The job is the left or right wall of a small jewellery drawer that will be covered in velvet. The wall is hidden, but it guides the drawer in its bay.

Sizes are from the middle of the wall's bottom edge:
- The front and back boards overlap the wall's ends. They are 3 mm thick, with outer faces at ±63 mm. Each has an open notch right through it, 9.4 mm high and centred 14 mm up.
- The floor board is 1.5 mm thick and flush with the bottom edge. Its straight edge stops 3 mm inside the wall's outer face, and a tongue 40 mm wide runs on to that face at mid-length.
- The wall's top is 28 mm up.
- The full drawer weighs 3.8 N, and 30 N may pull on its front.
- Dry indoor use. Four per organiser, 200,000 a year.

Nobody sees this wall, so it needs only to be flat, stiff and cheap. Chipboard 3 mm thick, cut on a steel-rule die, gives that in one stroke and fills the space beside the floor exactly.

The body is 120 x 28 mm and fits between the front and back boards. A finger 9 mm high and 3 mm long at each end passes through the board's notch with 0.2 mm above and below. It sets the corner's height while the glue dries and adds glued area against a pull on the front.

The bottom edge has a cut-out 40.4 mm long and 1.5 mm high for the floor's tongue, which ends flush with the outer face so that the velvet lies flat. The outline is the same turned end for end, so one die serves left and right.

The model, in CadQuery:

```python
"""Drawer side, lying flat: X runs along the wall and Y up it. The origin is at mid-height, 14 mm above the bottom edge."""

import cadquery as cq

DRAWER_L = 127
DRAWER_H = 29.5
CLOTH = 0.5
BOARD = 3
BASE_T = 1.5
FINGER, TENON, JOINT_PLAY = 9, 40, 0.4
CORE_L = DRAWER_L - 2 * CLOTH
CORE_H = DRAWER_H - 3 * CLOTH

side = (
    cq.Workplane("XY")
    .rect(CORE_L - 2 * BOARD, CORE_H)
    .extrude(BOARD)
    .union(cq.Workplane("XY").rect(CORE_L, FINGER).extrude(BOARD))
    .cut(
        cq.Workplane("XY", origin=(0, -CORE_H / 2, 0))
        .rect(TENON + JOINT_PLAY, 2 * BASE_T)
        .extrude(BOARD)
    )
)

result = side
```
